- Drives the output wheel of a servo, and is the bearing of its compound gear on a fixed pin.
- Datum: pin axis; z = 0 is the face of the steel wheel that it is fixed to, with z positive towards the output wheel. In mm.
- Pin: hardened, 2.0 diameter, greased.
- Steel wheel: 1.8 thick (z 0 to −1.8), bore 4.5. It brings in 0.56 N m at stall.
- Output wheel: brass, 32 teeth, module 0.5, shift +0.1, 20°, 11 away, z 0.6 to 5.5. Ratio 32:11; 202 N between the teeth.
- Thrust faces at z −2.0 and 5.6; allow 0.1 of float at each.
- 146 rpm, reversing, −15 to 70 °C.
- Shop limit: no grinding or lapping in bores under 3 mm. Quantity: 50,000 a year.

This small gear takes the train's highest tooth force and also slides on its pin, so it needs a hard skin over a tough core: 16MnCr5, turned, reamed and hobbed, then case-hardened.

The ratio gives 11 teeth. Plain module 0.5 gears would sit at 10.75 mm centres; a shift of +0.44, with the wheel's +0.1, spreads them to 11 and thickens the pinion's roots. The teeth are 5.5 mm long, so they cover the whole face of the output wheel.

Below them a spigot of 4.53 mm presses 0.03 tight into the wheel. It is 1.9 mm long, 0.1 more than the wheel is thick, so the spigot's end takes the thrust. That leaves 0.1 mm of float at each end. Being on the outside, it can be ground after hardening.

The bore can't. It is reamed to 2.03 mm beforehand, which leaves room for the press to close it slightly and still run on a 2 mm pin. It runs the full 7.4 mm, to spread the load.

CAD program (FreeCAD, mm):

```python
"""Third pinion."""

import math
import FreeCAD as App
import Part
from FreeCAD import Vector

PINION_3 = (0.5, 11, 0.44)
PRESSURE_ANGLE, BACKLASH = 20, 0.025
WHEEL_3_T = 1.8
PINION_3_T = 5.5
SEAT_3_D = 4.5
THRUST = 0.1
PRESS = 0.03
GEAR_BORE = 2.03  # reamed H7, with room for the wheel's press to close it; it runs greased on its pin
EDGE = 0.1


def tip_d(gear):
    module, teeth, shift = gear
    return module * (teeth + 2 + 2 * shift)


def root_d(gear):
    return tip_d(gear) - 4.5 * gear[0]


def tooth_outline(gear):
    """Involute spur gear with round roots and a tooth on +X."""
    module, teeth, shift = gear
    alpha, pitch = math.radians(PRESSURE_ANGLE), 2 * math.pi / teeth
    base, root, tip = module * teeth / 2 * math.cos(alpha), root_d(gear) / 2, tip_d(gear) / 2
    half_tooth = (math.pi / 2 + 2 * shift * math.tan(alpha) - BACKLASH / module) / teeth + math.tan(alpha) - alpha

    def polar(radius, angle):
        return Vector(radius * math.cos(angle), radius * math.sin(angle), 0)

    def flank(radius, side, centre):
        roll = math.acos(min(base / radius, 1))
        return polar(radius, centre + side * (half_tooth - math.tan(roll) + roll))

    foot = root + 0.3 * module
    start = max(base, foot)
    radii = [start + (tip - start) * (k / 4) ** 1.5 for k in range(5)]
    edges = []
    for centre in (k * pitch for k in range(teeth)):
        for side in (-1, 1):
            involute = Part.BSplineCurve()
            involute.interpolate([flank(r, side, centre) for r in radii])
            edges.append(involute.toShape())
            if foot < base:
                edges.append(Part.LineSegment(flank(foot, side, centre), flank(base, side, centre)).toShape())
        edges.append(Part.Arc(flank(tip, -1, centre), polar(tip, centre), flank(tip, 1, centre)).toShape())
        edges.append(
            Part.Arc(
                flank(foot, 1, centre), polar(root, centre + pitch / 2), flank(foot, -1, centre + pitch)
            ).toShape()
        )
    return Part.Face(Part.Wire(Part.sortEdges(edges)[0]))


gear = PINION_3
face = PINION_3_T
seat_d = SEAT_3_D
seat_l = WHEEL_3_T

bottom = Vector(0, 0, -seat_l - THRUST)
seat = Part.makeCylinder((seat_d + PRESS) / 2, seat_l + THRUST, bottom)
seat = seat.makeChamfer(EDGE, [min(seat.Edges, key=lambda e: e.CenterOfMass.z)])
pinion = seat.fuse(tooth_outline(gear).extrude(Vector(0, 0, face)))
bore = Part.makeCylinder(GEAR_BORE / 2, seat_l + THRUST + face + 2, bottom - Vector(0, 0, 1))

result = pinion.cut(bore).removeSplitter()
Part.show(result)
```
